- Clamps a ceramic plunger sleeve to a reciprocating crosshead and stops water passing through the sleeve's bore.
- Datum: outer face of the 1 mm washer under the bolt's head. Behind it lie the washer, the sleeve (40 mm long, 8 mm bore) and a 1 mm slinger.
- The crosshead's end is at 42 mm. It has an 8 mm socket down to 46 mm, then an M6 thread to 57 mm.
- The sleeve must run true with the socket.
- Ahead of the datum is a water chamber of 18.5 mm bore, whose end comes within 6 mm at full stroke.
- Water at 0 to 250 bar and up to 50 °C, 1,450 cycles a minute. Pressure pushes the sleeve onto the crosshead; the return stroke pulls with seal friction and inertia only.
- 15,000 a year.

Since pressure presses the sleeve home, the bolt needs only to keep it clamped on the return stroke, and an M6 thread is enough. It stands in water, so I turn it from 12 mm hexagon bar in 304 stainless and roll the thread.

The head is 5 mm high, which leaves 1 mm to the chamber's end. The 7.9 mm shank fills the sleeve's bore and runs 2.5 mm into the crosshead's socket, so one diameter lines up both. Beyond it the bolt necks to 4.7 mm, about the root of the thread, and 8.3 mm of thread engages. The neck can't stay at the 5.35 mm of the thread blank: its last 0.7 mm, from 46 to 46.7 mm, enters the crosshead's thread, which is only about 5 mm wide inside its crests, so the bolt would bind with its head still off the washer.

A groove 6.4 mm in diameter and 2.5 mm wide lies just behind the head, inside the sleeve. It takes a 1 mm O-ring, squeezed 20 %, with a 1 mm back-up ring behind it, because the pressure pulses on every stroke.

CAD program (OpenSCAD, mm):

```openscad
// Plunger bolt.

$fn = 96;

PLUNGER_L = 40;
BOLT_D = 8;
STEM_TAP = [6, 1];
BOLT_SHANK = PLUNGER_L + 4.5;
BOLT_L = PLUNGER_L + 15;
BOLT_HEAD = [12, 5];
BOLT_GROOVE = [6.4, -7, -4.5];
BOLT_THREAD = -BOLT_SHANK - 2.2;  // where the rolled thread ends
BOLT_NECK = STEM_TAP[0] - 1.3 * STEM_TAP[1];  // the neck that clears the crosshead's thread

groove = BOLT_GROOVE[0];
start = BOLT_GROOVE[1];
end = BOLT_GROOVE[2];
flats = BOLT_HEAD[0];
head_top = BOLT_HEAD[1];
corners = round(1.13 * flats * 10) / 10;
bevel = round(0.045 * flats * 10) / 10;
eps = 0.01;

// The turned outline as [d, z] points
outline = [
    [0, -BOLT_L],
    [STEM_TAP[0] - 2 * 0.6, -BOLT_L],
    [STEM_TAP[0], -BOLT_L + 0.6],
    [STEM_TAP[0], BOLT_THREAD],
    [BOLT_NECK, BOLT_THREAD],
    [BOLT_NECK, -BOLT_SHANK - 1],
    [BOLT_D - 0.1, -BOLT_SHANK],
    [BOLT_D - 0.1, start],
    [groove, start],
    [groove, end],
    [BOLT_D - 0.1, end],
    [BOLT_D - 0.1, 0],
    [corners, 0],
    [corners, head_top - bevel],
    [flats - 0.5, head_top],
    [0, head_top],
];

module hexagon() {
    translate([0, 0, -BOLT_L - eps])
        cylinder(d = flats / cos(30), h = BOLT_L + head_top + 2 * eps, $fn = 6);
}

intersection() {
    rotate_extrude()
        polygon([for (p = outline) [p[0] / 2, p[1]]]);
    hexagon();
}
```
